- Five 2.5 mm balls roll between a moving slide and a fixed race. This part keeps them apart and stops the row from creeping out of place.
- The slide moves 5.8 mm each way, so the row moves 2.9 mm each way.
- Gap between slide and fixed race: 1.05 mm. Both are 38.1 mm long.
- Row axis: 3.35 mm above the bed. The next stage passes 6.35 mm above the bed.
- The bed has a slot under the row, 9.9 mm long, 2 mm wide and 1.8 mm deep, centred 10 mm behind the middle of the row. It may be used to limit creep.
- Loads: only friction from the balls. Light grease, room air.
- 3,000 a year.

Nothing here carries real load, so a flat strip is enough. Laser-cut 0.5 mm brass C260 leaves 0.27 mm to each side of the 1.05 mm gap and runs quietly against hard steel.

The strip is 31 × 5 mm, with five 2.8 mm holes at 6.5 mm pitch. That gives the balls 0.3 mm of freedom and spreads them over 26 mm to resist tipping. The webs between holes are 3.7 mm and those at the edges 1.1 mm, so cutting heat does not distort them much.

A 3 mm wide tab reaches 4.6 mm below the row axis, which is 1.25 mm into the bed's slot. It can run 3.4 mm each way. The row needs 2.9 mm, so the tab touches only after about 0.5 mm of creep and then pushes the row back.

The part in CadQuery (millimetres):

```python
"""Cage, drawn lying flat.

The origin is the middle of the row, on its axis, 3.35 mm above the bed.
+X points forward, +Y away from the bed, and Z across the gap.
"""

import cadquery as cq

BALLS = 5
BALL_PITCH = 6.5
CAGE_L, CAGE_H, CAGE_T, CAGE_HOLE = 31, 5, 0.5, 2.8
TAB_X = -10
TAB_W = 3
TAB_H = 4.6

tab = cq.Workplane("XY").center(TAB_X, -TAB_H / 2).box(TAB_W, TAB_H, CAGE_T)

cage = (
    cq.Workplane("XY")
    .box(CAGE_L, CAGE_H, CAGE_T)
    .union(tab)
    .faces(">Z")
    .workplane(origin=(0, 0, 0))
    .rarray(BALL_PITCH, 1, BALLS, 1)
    .hole(CAGE_HOLE)
)

result = cage
```
